Where the rim of a simulator cabin stops at the doorway, two tube ends stay open and need closing. The tube is aluminium, 100 mm wide and 120 mm high with 8 mm walls and 3 mm outer corner radii. Its end is cut 14° off square in plan, so the end face measures 103 × 120 mm around an opening of 87 × 104 mm. People brush past it as they climb in. It carries no load beyond a knock, and it must keep dirt and fingers out of the tube. The closure is permanent and is painted with the cabin. Four a year cover both machines.

A flat plate does the job, and welding suits a closure that never opens. I cut it by laser from 6 mm 6061-T6, the tube's own alloy. That is close to the 8 mm wall, so plate and tube take the weld's heat alike.

The plate is 100 × 118 mm, slightly smaller than the end face. This leaves a ledge of 1.6 mm at the sides and 1 mm at top and bottom, where the weld bead starts. On aluminium this thick a bead is at least 3 mm wide, so it also melts the tube's outer edge, and where it stands proud of the tube's sides it is ground flush before painting. It still overlaps the opening by about 7 mm all round, so it cannot fall in while it is tacked. The corners repeat the tube's 3 mm radius, and no sharp point is left at the step. The laser leaves the edge round the outer face square, and it stands 6 mm out where people brush past, so it gets a chamfer of 0.3 mm before the plate is welded on. The inner face has the same chamfer, so that the plate fits either way round, and the weld covers it there. There are no holes.

CAD program (CadQuery, mm):

```python
"""Rim cap. x runs across the tube's end and y up, from the height of the cabin's leg joints, so the plate's middle lies at y = 220; z = 0 is halfway through its thickness."""

import cadquery as cq

EDGE_BREAK = 0.3  # the chamfer on cut edges that a hand meets
PLATE_T, AXIS_H = 25, 115  # the steel sole under the cabin, and its height above the leg joints' centres
NODE_T = 20
RIM_W, RIM_H = 100, 120  # box tube, w in the plane of its mitres
TUBE_R = 3  # corners of box tube
RIM_LOW = AXIS_H + PLATE_T + NODE_T
RIM_CAP_T = 6

RIM_MID = RIM_LOW + RIM_H / 2

result = (
    cq.Workplane("XY", origin=(0, RIM_MID, 0))
    .box(RIM_W, RIM_H - 2, RIM_CAP_T)
    .edges("|Z")
    .fillet(TUBE_R)
    .faces("|Z")
    .edges()
    .chamfer(EDGE_BREAK)
)
```
